A vacuum oven's door holds a glass pane that the atmosphere presses onto a rubber seal round the chamber's mouth. This part backs the seal and stiffens the mouth. Distances run rearward from the chamber's front lip.

- It surrounds a shell 458 mm square outside, with 36 mm corner radii, and joins it all round.
- Its front face lies 9 mm behind the lip.
- The seal's body sits on that face and reaches 28 mm out from the shell. The pane loads it with about 21 kN.
- The next stiffener on the shell begins at 158 mm. Up to halfway there, this part must hold the shell against 101 kPa from outside.
- Just ahead of it, a painted panel has a 539 mm square opening. Hot metal must stay inside that outline.
- The chamber reaches 200 °C.
- 300 are needed a year.

This ring has two jobs, and both ask for width. The seal needs 28 mm of flat seat; a 33 mm band gives that and 5 mm over.

As a stiffener it carries the pressure on 9 + 8 + 70.5 = 87.5 mm of shell, or 0.101 x 87.5 = 8.8 N/mm. Taking each side as a beam fixed at its ends, the moment is 8.8 x 458² / 12 = 154,000 N mm. An 8 x 33 mm section has a modulus of 8 x 33² / 6 = 1,452 mm³, so it sees about 106 MPa, with no help counted from the shell. A 25 mm band would see about 185 MPa and would not seat the seal.

Outside it measures 524 mm square, which leaves 7.5 mm a side within the panel's opening. The inner outline is 0.1 mm a side larger than the shell, to slide on for welding.

One flat piece of 8 mm 304, laser cut, has no joints across the sealing face. It is passivated after welding.

CAD program (FreeCAD, mm):

```python
"""Chamber flange. y runs rearward from its front face, which lies 9 mm behind the chamber's front lip."""

import FreeCAD as App
import Part
from FreeCAD import Vector

BORE = 450
CORNER = 32
WALL, RING_T, RING_W, WELD_GAP = 4, 8, 33, 0.2
SKIN = BORE / 2 + WALL


def mouth(beyond):
    """The chamber's outside outline, grown by `beyond`, as a plate RING_T thick."""
    half = SKIN + beyond
    plate = Part.makeBox(2 * half, RING_T, 2 * half, Vector(-half, 0, -half))
    corners = [e for e in plate.Edges if e.BoundBox.YLength > RING_T / 2]
    return plate.makeFillet(CORNER + WALL + beyond, corners)


flange = mouth(RING_W).cut(mouth(WELD_GAP / 2))

result = flange
Part.show(result)
```
